A robot's round base has a removable steel wall, held at four points. At front and back there is no post to fix it to, so a bracket must reach it from the upper chassis plate. Radii are from the robot's axis, heights from the plate's top.

- Plate: edge at radius 262, with two M4 threads at radius 248, 8 mm each side of the middle.
- Wall: inner face at radius 274.5, with a 4.5 mm hole at height 56 for an M4 screw from outside. It slides up past the bracket from below.
- A light hoop begins at height 69, so stay under it.
- Load: a quarter of the 3.4 kg wall, times three for bumps, or 25 N down.
- The wall comes off for service, so its thread must last.
- Dry interior. 200 a year.

An L bent once from 2 mm DC01 does it. The foot lies on the plate and reaches 12 mm over its edge. The leg's face stands at radius 274 in its middle, half a millimetre inside the wall. But the leg is flat and the wall is round: the edges of a leg as wide as the foot, 32 mm, stand at radius 274.47, only 0.03 mm from the wall, less than its paint takes up. The wall scrapes on such edges, and the screw pulls it into the 0.47 mm hollow between them. So I narrow the leg and its bend to 16 mm, from radius 268 outward. Their edges clear the wall by 0.38 mm, so the wall slides past and the screw closes the gap without denting it.

At 32 mm wide the foot takes both screws side by side. The 25 N act about 13 mm outside the plate's edge: 325 N mm on a 32 x 2 mm section is 15 MPa. They act 7 mm outside radius 268, where the narrow part begins: 175 N mm on 16 x 2 mm is 16 MPa, still little for DC01.

Two millimetres of sheet would hold fewer than three turns of M4, too little for a screw that is undone in service. I make a reamed 5.4 mm hole at height 56 for a clinch nut. The leg ends 10 mm above it, at 66, clear of the hoop. Zinc plating follows bending.

The model, in CadQuery:

```python
"""Wall bracket, drawn in its place at the robot's front, toward -y; z = 0 is the floor, and the plate's top is at z = 220."""

import cadquery as cq

WALL_R = 276
WALL_T = 1.5
WALL_SCREW_Z = 276
UPPER_Z, UPPER_T = 216, 4
UPPER_TOP = UPPER_Z + UPPER_T
BRACKET_T = 2
WALL_BRACKET_W, WALL_BRACKET_IN, WALL_BRACKET_SCREW = 32, 238, (8, 248)
WALL_BRACKET_LEG = (16, 268)                              # width of leg and bend, and the radius where it begins
CLEAR = {3: 3.4, 4: 4.5, 5: 5.5, 6: 6.6, 8: 9, 10: 11}
CLINCH = {4: (5.4, 7.9, 2), 5: (6.4, 8.7, 2), 6: (8.7, 11, 4)}                        # shank, body, height


def fourfold(x, y, about=(0, 0)):
    return [(about[0] + i * x, about[1] + j * y) for i, j in ((1, 1), (-1, 1), (-1, -1), (1, -1))]


WALL_BRACKET_SCREWS = fourfold(*WALL_BRACKET_SCREW)
WALL_BRACKET_R = WALL_R - WALL_T - 0.5

t = BRACKET_T
top = WALL_SCREW_Z + 10

# a folded sheet, bent with an inner radius of one thickness
bracket = (
    cq.Workplane("YZ")
    .polyline([
        (-WALL_BRACKET_IN, UPPER_TOP),
        (-WALL_BRACKET_R, UPPER_TOP),
        (-WALL_BRACKET_R, top),
        (t - WALL_BRACKET_R, top),
        (t - WALL_BRACKET_R, UPPER_TOP + t),
        (-WALL_BRACKET_IN, UPPER_TOP + t),
    ])
    .close()
    .extrude(WALL_BRACKET_W / 2, both=True)
)
bracket = bracket.edges(cq.selectors.NearestToPointSelector((0, t - WALL_BRACKET_R, UPPER_TOP + t))).fillet(t)
bracket = bracket.edges(cq.selectors.NearestToPointSelector((0, -WALL_BRACKET_R, UPPER_TOP))).fillet(2 * t)

leg, leg_r = WALL_BRACKET_LEG
bracket = bracket.cut(                                    # narrowed, so that the flat leg's edges clear the round wall
    cq.Workplane("XY", origin=(0, -leg_r - 20, UPPER_TOP))
    .pushPoints([(leg, 0), (-leg, 0)])
    .box(leg, 20, 200, centered=(True, False, True))
)
bracket = bracket.cut(
    cq.Workplane("XY", origin=(0, 0, UPPER_TOP))
    .pushPoints(WALL_BRACKET_SCREWS[2:])
    .circle(CLEAR[4] / 2)
    .extrude(t)
)
bracket = bracket.cut(
    cq.Workplane("XZ", origin=(0, -WALL_BRACKET_R, WALL_SCREW_Z))
    .circle(CLINCH[4][0] / 2)
    .extrude(-t)
)

result = bracket
```
